Operators thread tube film, 80 to 400 mm wide, and must centre it to within 4 mm. Give them a scale to read both film edges against.

It sits on the sloping front lip of a steel guard, facing the operator, just ahead of the roller that the film passes over. The lip's flat is 444 mm long and 40 mm wide, and its middle is the film's centre line. Hands and film brush over it all day, so the marks must not rub off and nothing may stand more than 2 mm above the lip. No load, dry room, 150 a year.

Centring needs a scale that reads the same both ways from the middle. It has a mark every 10 mm out to 200 mm on each side, 41 in all, so an error of 4 mm shows as nearly half a division. Every fifth mark is 10 mm long and the others 6 mm, which lets the operator count in fifties without figures.

Printed marks would wear off, so these are engraved, 0.5 mm wide and 0.3 mm deep. The same laser then cuts the strip out, and no press tool is needed. The material is 1.5 mm 5052 sheet, anodised black before it is engraved, so that the laser cuts through the black to bright metal. Marks engraved first would turn black with the sheet. The operator's eye is about 0.7 m away, where one minute of arc, the least that a good eye resolves, is 0.2 mm. Marks 0.15 mm wide would be too fine from there, and at 0.5 mm they are two and a half times that least. How well they read is to be tested.

The strip is 430 × 16 mm. That leaves 15 mm beyond the last mark at each end, and 7 mm to the ends of the lip. It is glued on, because screw heads could catch the film. Its own edges and corners stand 1.5 mm above the lip, and if they were left sharp, they too could catch the film or scratch a hand. So the corners are cut to a radius of 3 mm, and the upper edges are then broken by 0.5 mm with a file. The edges stay bare, which 5052 bears in a dry room.

The model, in FreeCAD:

```python
"""Film scale."""

import FreeCAD as App
import Part
from FreeCAD import Vector

SEAM_L = 420
SCALE_W, SCALE_T, SCALE_STEP, TICK_W = 16, 1.5, 10, 0.5
SCALE_R, SCALE_EDGE = 3, 0.5  # hands and film brush over the corners and upper edges


def scale_ticks():
    """Where each tick of the film scale lies along it, and its length."""
    return [(SCALE_STEP * k, 10 if k % 5 == 0 else 6) for k in range(-20, 21)]


strip = Part.makeBox(SEAM_L + 10, SCALE_W, SCALE_T, Vector(-(SEAM_L + 10) / 2, -SCALE_W / 2, 0))
corners = [e for e in strip.Edges if abs(e.CenterOfMass.z - SCALE_T / 2) < 0.01]
strip = strip.makeFillet(SCALE_R, corners)
upper_edges = [e for e in strip.Edges if e.CenterOfMass.z > SCALE_T - 0.01]
strip = strip.makeChamfer(SCALE_EDGE, upper_edges)

ticks = [
    Part.makeBox(TICK_W, length, 0.3, Vector(x - TICK_W / 2, SCALE_W / 2 - 1 - length, SCALE_T - 0.3))
    for x, length in scale_ticks()
]
strip = strip.cut(ticks)  # through the black anodising to bright metal

result = strip
Part.show(result)
```
